- Landing leg of a cargo drone, splayed 20° from vertical.
- Datum: lower end of the leg, measured along its axis.
- It sits in three fittings bored 20.2 mm: a skid joint at the bottom, a clamp that carries the cargo box and is braced by it, and a socket on the body. The end seats are 426 mm apart. On two of the legs a plug holder also clamps on, near 361 mm.
- Each fitting has an M3 bolt across the leg, fore and aft, at 22, 313.6 and 408.9 mm.
- Loaded landing: 255 N vertical at the foot, which lies 111 mm outboard of the box clamp. Two legs may touch first and take double.
- Rain and grit.
- 240 needed a year; depots replace bent ones.

The three bores call for a straight 20 mm tube, so the leg is standard 6061-T6 stock, sawn to 426 mm and drilled in one jig. It needs no bending or welding, and a spare is cheap to hold.

The wall follows from landing. On four legs the moment below the clamp is 255 × 0.111 = 28 N m. If two legs touch first it is 57 N m. A 1.5 mm wall has a section modulus of 375 mm³ and sees about 150 MPa; the alloy yields near 240 MPa. A 1 mm wall would see about 210 MPa, which is too close.

The 3.2 mm holes pass fore and aft through both walls. The splay bends the leg sideways, so the holes lie at the neutral axis and take little from its strength.

The model, in CadQuery:

```python
"""Leg. z runs up its axis from the axis of the skid, 12 mm below the leg's lower end."""

from math import cos, radians
import cadquery as cq

ARM_Z = 480  # arm axes above the floor
BODY_BOTTOM = -45
SKID_Z = 16
SPLAY = 20
LEG_D, LEG_WALL, LEG_W = 20, 1.5, (12, 438)
TEE_BOLT_W = 34
TEE_BOLT_HOLE = 3.2
SOCKET_BOLT_W = -25  # cross bolts carry and clock each leg in its socket, and the clamp on it
CLAMP_Z = 322


def leg_w(z):
    return (z - SKID_Z) / cos(radians(SPLAY))


LEG_TOP_W = leg_w(ARM_Z + BODY_BOTTOM)
LEG_HOLES_W = (TEE_BOLT_W, leg_w(CLAMP_Z), LEG_TOP_W + SOCKET_BOLT_W)

holes = (
    cq.Workplane("XZ")
    .pushPoints([(0, w) for w in LEG_HOLES_W])
    .circle(TEE_BOLT_HOLE / 2)
    .extrude(LEG_D, both=True)
)

result = (
    cq.Workplane("XY")
    .workplane(offset=LEG_W[0])
    .circle(LEG_D / 2)
    .circle(LEG_D / 2 - LEG_WALL)
    .extrude(LEG_W[1] - LEG_W[0])
    .cut(holes)
)
```
